A floor toy steers by a passive front castor: straight when driven forward, swung 45 degrees in reverse. Design the piece that carries the wheel. 100,000 a year, in a low-priced product.

Datum: swivel axis, floor at z = 0.

- Well in the chassis: 32.3 mm across at the belly, z = 4, with its roof from z = 14.4 to 15.9.
- Steel kingpin, 2 mm, from z = 9.5 to 22.5, fixed in this piece. Its point bears in the chassis.
- Curved slot through the roof, at 8 mm radius ahead of the axis, 5 mm wide. Its ends stop a 4.4 mm round at 0 and 45 degrees.
- A 6 mm washer above the slot must hang the piece in the chassis when the toy is lifted.
- Wheel: 4 mm wide, 12.3 mm over its tyre, on a 2 mm pin 8 mm long, with its axis at z = 6. It should trail as far as the room allows.
- Load on the wheel: about 1.6 N rolling, 50 N when leaned on.

The castor has to swing on very little force, so only the kingpin and one stop peg may touch the chassis as it rolls. Everything else keeps clear: the hood ends 0.6 mm under the roof and its rib 0.4 mm, and the 31 mm disc leaves about 0.7 mm round its edge while it closes the well.

The wheel sits in an arch of 6.6 mm radius with 0.4 mm on each side. With a 1.2 mm wall over the arch, a trail of 7.5 mm brings the hood to 15.2 mm from the axis, just inside the disc. The arch also curves away from the kingpin's foot, which leaves material round its press hole.

The 4.4 mm peg stands 8 mm ahead of the axis and rises to z = 16.4, half a millimetre above the roof. A screw into it holds the washer, so one feature makes both stops and the hanger.

Acetal takes the press fits and slides at the stops. The wheel pin's hole runs out to the disc's edge, where one side core forms it and the pin goes in. The 50 N load is too much for the kingpin alone. Lead-in and chamfer leave 3.8 mm of grip in the kingpin's 4.3 mm hole, so its 50 x 7.5 = 375 N mm would give 6 x 375 / (2 x 3.8²) = 78 MPa, above acetal's limit of about 65. It would also bend the 2 mm kingpin at about 480 MPa, more than cold-heading steel C10C takes.

So the hood has a rib across its rear, 13 mm behind the axis and up to z = 14.0, 0.4 mm under the roof. In rolling, the kingpin's play in its 2.15 mm hole lifts the rib by less than 0.3 mm, so it stays clear. When the toy is leaned on, it meets the roof at a tilt of 0.4 / 13 = 0.031 rad. The play gives 0.15 / 7.2 = 0.021 of this, and the chassis's 1.5 mm ABS roof bends by the other 0.010 under about 90 N mm. The rib takes the rest, which keeps both stresses to about a quarter: 19 MPa in the hole and 115 MPa in the kingpin.

The part in build123d (millimetres):

```python
"""Swivel carrier. Rolling, it touches the chassis only with its kingpin and its peg, which meets one end of a slot going forward, and the other in reverse."""

import math
from build123d import *

WALL, SKIN = 1.5, 1.2  # the disc has the thinner wall
DRAFT = 1.0
RIB_DRAFT = 0.6
PLAY, LEAD_IN = 0.2, 0.3
PILOT_D = 1.75
BOSS_D = 4.4
SHORT = 6.5
BELLY = 4
PIN_TIGHT = 1.97
SHORT_PIN_L = 8
TRAIL = 7.5
CASTOR_D = 12
CASTOR_W = 4
CASTOR_GAP = 0.4
TREAD_GAP = 0.6  # round the front tyre, which grows on its rim and rises by the play of its pin
CARRIER_D, HOOD_Z, WELL_Z = 31, 13.8, 14.4
RIB_Y, RIB_HALF, RIB_T, RIB_Z = 13, 3.5, 1, WELL_Z - 0.4  # meets the well's roof when the toy is leaned on, and spares the kingpin
KINGPIN_Z = (9.5, 22.5)
STOP_R, STOP_Z = 8, WELL_Z + WALL + 0.5  # the stop peg's screw and washer hang the carrier in the chassis when the toy is lifted


def outline(steps, lift=lambda x, y: (x, y, 0)):
    """A closed wire of lines and arcs."""
    edges, at = [], steps[0]
    for step in [*steps[1:], *([] if tuple(steps[-1][-2:]) == tuple(steps[0]) else steps[:1])]:
        ends = lift(*at), lift(*step[-2:])
        edges.append(Edge.make_line(*ends) if len(step) == 2 else Edge.make_three_point_arc(ends[0], lift(*step[:2]), ends[1]))
        at = step[-2:]
    return Wire(edges)


def inset(steps, by):
    """The same outline, so much further in."""
    ends = [complex(*s[-2:]) for s in steps]
    if ends[-1] != ends[0]:
        steps, ends = [*steps, steps[0]], [*ends, ends[0]]
    along = [complex(*step[k : k + 2]) for step in steps for k in range(0, len(step), 2)]
    side = 1j if sum((a.conjugate() * b).imag for a, b in zip(along, along[1:])) > 0 else -1j
    runs = []
    for a, b, step in zip(ends, ends[1:], steps[1:]):
        m = complex(*step[:2]) if len(step) == 4 else (a + b) / 2
        ways = (m - a) * (b - a) / (b - m), (m - a) * (b - m) / (b - a), (b - m) * (b - a) / (m - a)
        runs.append((m, *(side * w / abs(w) for w in ways)))
    corners = [p + by * 2 * (u[3] + v[1]) / abs(u[3] + v[1]) ** 2 for p, u, v in zip(ends, runs[-1:] + runs, runs)]
    xy = lambda p: (p.real, p.imag)
    return [xy(corners[0])] + [xy(run[0] + by * run[2]) * (len(step) == 4) + xy(p) for run, step, p in zip(runs, steps[1:], corners[1:] + corners[:1])]


def prism(steps, z0, z1, draft=DRAFT, plane=Plane.XY):
    """The outline at z0, drawn to z1, where the draft has made it smaller."""
    less = abs(z1 - z0) * math.tan(math.radians(draft))
    return Solid.make_loft([plane * outline(s, lambda x, y: (x, y, z)) for s, z in ((steps, z0), (inset(steps, less), z1))], ruled=True)


def oblong(x0, y0, x1, y1, r=0.0):
    if not r:
        return [(x0, y0), (x1, y0), (x1, y1), (x0, y1)]
    k = r * (1 - math.sqrt(0.5))
    return [
        (x0 + r, y0), (x1 - r, y0), (x1 - k, y0 + k, x1, y0 + r), (x1, y1 - r), (x1 - k, y1 - k, x1 - r, y1),
        (x0 + r, y1), (x0 + k, y1 - k, x0, y1 - r), (x0, y0 + r), (x0 + k, y0 + k, x0 + r, y0),
    ]


def frustum(low, high, z0, z1):
    """Flat sides between two polygons."""
    low, high = ([Vector(x, y, z) for x, y in points] for points, z in ((low, z0), (high, z1)))
    sides = [[low[k - 1], low[k], high[k], high[k - 1]] for k in range(len(low))]
    return Solid(Shell([Face(Wire.make_polygon(points)) for points in (low, high, *sides)]))


def block(x0, y0, x1, y1, z0, z1, draft=RIB_DRAFT, r=0.0):
    """A rectangle at z0, drawn to z1 with draft; a negative draft widens it."""
    x0, x1, y0, y1 = min(x0, x1), max(x0, x1), min(y0, y1), max(y0, y1)
    if r:
        return prism(oblong(x0, y0, x1, y1, r), z0, z1, draft)
    less = abs(z1 - z0) * math.tan(math.radians(draft))
    return frustum(oblong(x0, y0, x1, y1), oblong(x0 + less, y0 + less, x1 - less, y1 - less), z0, z1)


def stud(at, d, z0, z1, draft=0.0):
    """A round of diameter d at z0, drawn to z1; a negative draft widens it."""
    plane, h = Plane((*at, z0), x_dir=(1, 0, 0), z_dir=(0, 0, z1 - z0)), abs(z1 - z0)
    return Solid.make_cone(d / 2, d / 2 - h * math.tan(math.radians(draft)), h, plane) if draft else Solid.make_cylinder(d / 2, h, plane)


def lead_in(at, d, z0, z1):
    return stud(at, d + 2 * LEAD_IN, z0, z0 + math.copysign(LEAD_IN + 0.2, z1 - z0), 45)


def bore(at, d, z0, z1, draft=0.0):
    """A hole with a lead-in at its mouth, z0."""
    return stud(at, d, z0, z1, draft).fuse(lead_in(at, d, z0, z1))


def polar(at, r, degrees):
    return at[0] + r * math.cos(math.radians(degrees)), at[1] + r * math.sin(math.radians(degrees))


def join_on(*solids):
    add(list(solids), clean=False)


def cut_out(*solids):
    add(list(solids), mode=Mode.SUBTRACT, clean=False)


def common(first, *others):
    for other in others:
        first = Compound(first.intersect(other).solids())
    return first


def across(at, x=0.0, turn=0.0):
    """A place on an axis along x through (y, z)."""
    return Plane.YZ.location * Pos(*at, x) * Rot(Z=turn)


def pilot(at, z, way, length=SHORT):
    """The cored hole for a tapping screw that enters at z."""
    return stud(at, PILOT_D, z, z + way * length, RIB_DRAFT)


def slab(steps, z0, z1, plane=Plane.XY):
    return Solid.extrude(Face(plane * outline(steps, lambda x, y: (x, y, z0))), plane.z_dir * (z1 - z0))


def wheel_slot():
    """Open below, and arched over the tyre."""
    r, z, half = CASTOR_D / 2 + TREAD_GAP, CASTOR_D / 2, CASTOR_W / 2 + CASTOR_GAP
    arch = [(TRAIL - r, BELLY - 1), (TRAIL + r, BELLY - 1), (TRAIL + r, z), (TRAIL, z + r, TRAIL - r, z)]
    return common(slab(arch, -CASTOR_W, CASTOR_W, Plane.YZ), block(-half, -CARRIER_D, half, CARRIER_D, BELLY - 1, HOOD_Z, RIB_DRAFT))


def castor_pin_hole():
    """It runs out to the carrier's left edge, where the pin goes in."""
    return across((TRAIL, CASTOR_D / 2)) * stud((0, 0), PIN_TIGHT, -SHORT_PIN_L / 2 - PLAY, CARRIER_D)


half, r, z = CASTOR_W / 2 + CASTOR_GAP + WALL, HOOD_Z - CASTOR_D / 2, CASTOR_D / 2
hood = [(-BOSS_D, BELLY), (TRAIL + r, BELLY), (TRAIL + r, z), polar((TRAIL, z), r, 45) + (TRAIL, HOOD_Z), (-BOSS_D, HOOD_Z)]
with BuildPart() as carrier:
    add(stud((0, 0), CARRIER_D, BELLY, BELLY + SKIN))
    join_on(common(slab(hood, -2 * half, 2 * half, Plane.YZ), block(-half, -BOSS_D / 2, half, TRAIL + r - 0.1, BELLY, HOOD_Z + 1, RIB_DRAFT, 2)))
    join_on(stud((0, -STOP_R), BOSS_D, HOOD_Z, STOP_Z), stud((0, -STOP_R), BOSS_D, HOOD_Z, BELLY, -RIB_DRAFT))
    join_on(block(-RIB_HALF, RIB_Y - RIB_T / 2, RIB_HALF, RIB_Y + RIB_T / 2, z, RIB_Z))  # its ends stand over the hood's sides
    cut_out(wheel_slot(), pilot((0, -STOP_R), STOP_Z, -1, 10), bore((0, 0), PIN_TIGHT, HOOD_Z, KINGPIN_Z[0]))
    cut_out(castor_pin_hole())

result = carrier.part
```
